In a hollow robot joint, a thin steel tube guards the wires and carries the output's angle to an encoder at the rear. This part ties the tube to the reducer's output. Heights are forward from the output face.

- Output: a 49 mm recess, 1 mm deep, for a permanent joint.
- The next link also centres on this part: 49 mm bore to 4.1, then 42 mm to 9, where the bore ends.
- The reducer's input, 44 mm across, spins at 1,500 rpm and stands 1 mm above the face. Do not touch it.
- Tube: 12.7 mm outside, 0.7 mm wall, ending at 14. Its end can be notched.
- For repair the tube must draw out to the rear. It must return within 1° of its old angle.
- The tube carries only bearing drag.
- Two per arm: 400 a year.

The joint to the output may be permanent, but the joint to the tube must open. So the collar is bonded into the output's recess and clamps the tube in a slit neck.

It is turned from 6061-T6. The 48.94 mm rim starts 1 mm below the output face and ends 4 mm above it, so it centres both the collar and the next link. Underneath, a 45.6 mm recess clears the spinning input by 0.8 mm all round and on top.

The neck is 26 mm across and passes the link's 42 mm bore. Two 0.5 mm slits free half of its last 4.5 mm as a jaw. An M2 screw beside the tube draws the jaw shut, which is enough for bearing drag.

A hole across the fixed half takes a 2.5 mm pin, which stands in the tube's notch. With 0.04 mm of play at about 6 mm radius, the tube returns within 0.4°.

The part in FreeCAD (millimetres):

```python
"""Tube collar 32. The output face lies at z = 25, and forward is up."""

import FreeCAD as App
import Part
from FreeCAD import Vector

CLEAR = {2: 2.4, 2.5: 2.9, 3: 3.4, 4: 4.5, 5: 5.5, 6: 6.6, 10: 11}
LEAD_IN = 0.5
PLAY = 0.04
BOND = 0.06
TIGHT = 0.02
FACE = 25
SHAFT = 44
TUBE_D = 12.7
HUB_RIM, HUB_NECK, NECK_D, JAW_H, SLIT = 4, 14, 26, 4.5, 0.5  # the collar's neck is slit, and a screw draws it shut on the tube
PINCH_M = 2
PINCH_X = 8.6
PINCH_SEAT = 6
PINCH_THREAD = 8
PINCH_NOTCH = 4.763
TUBE_PIN = 2.5
ALONG_Y = Vector(0, 1, 0)


def turned(profile):
    """A closed profile of (radius, z), revolved about z."""
    points = [Vector(r, 0, z) for r, z in profile]
    face = Part.Face(Part.makePolygon(points + points[:1]))
    return face.revolve(Vector(0, 0, 0), Vector(0, 0, 1), 360)


def collar_profile(top):
    """Outside and inside of the collar that carries the cable tube and centres what is bolted to the output, each from the reducer's end."""
    rim, neck, bore, z, c = SHAFT / 2 + 2.5 - BOND / 2, NECK_D / 2, (TUBE_D + PLAY) / 2, FACE, 0.3
    outside = [(rim - c, z - 1), (rim, z - 1 + c), (rim, z + HUB_RIM - LEAD_IN), (rim - LEAD_IN, z + HUB_RIM), (neck, z + HUB_RIM), (neck, top - c), (neck - c, top)]
    return outside, [(SHAFT / 2 + 0.8, z - 1), (SHAFT / 2 + 0.8, z + 1.8), (bore + c, z + 1.8), (bore, z + 1.8 + c), (bore, top)]


top = FACE + HUB_NECK
(outside, inside), z = collar_profile(top), top - JAW_H / 2
collar = turned(outside + inside[::-1])

# two slits free half of the neck as a jaw
slit_z = z - JAW_H / 2 - SLIT
collar = collar.cut(Part.makeBox(NECK_D + 2, NECK_D, SLIT, Vector(-NECK_D / 2 - 1, -NECK_D, slit_z)))
collar = collar.cut(Part.makeBox(NECK_D, SLIT, 2 * JAW_H, Vector(0, -SLIT, slit_z)))

# the seat of the screw's head
seat = Part.makeBox(NECK_D, NECK_D / 2, NECK_D, Vector(PINCH_X - PINCH_NOTCH / 2, PINCH_SEAT, z - PINCH_NOTCH / 2))
corners = [e for e in seat.Edges if e.BoundBox.YLength > NECK_D / 4]
collar = collar.cut(seat.makeFillet(PINCH_NOTCH / 2, corners))

start = Vector(PINCH_X, -NECK_D / 2, z)
collar = collar.cut(Part.makeCylinder(PINCH_M / 2, NECK_D, start, ALONG_Y))
collar = collar.cut(Part.makeCylinder(CLEAR[PINCH_M] / 2, NECK_D / 2 - PINCH_THREAD, start, ALONG_Y))
collar = collar.cut(Part.makeCylinder(CLEAR[PINCH_M] / 2, NECK_D / 2, Vector(PINCH_X, 0, z), ALONG_Y))
collar = collar.cut(Part.makeCylinder((TUBE_PIN - TIGHT) / 2, NECK_D, Vector(0, 0, z), ALONG_Y))

result = collar.removeSplitter()
Part.show(result)
```
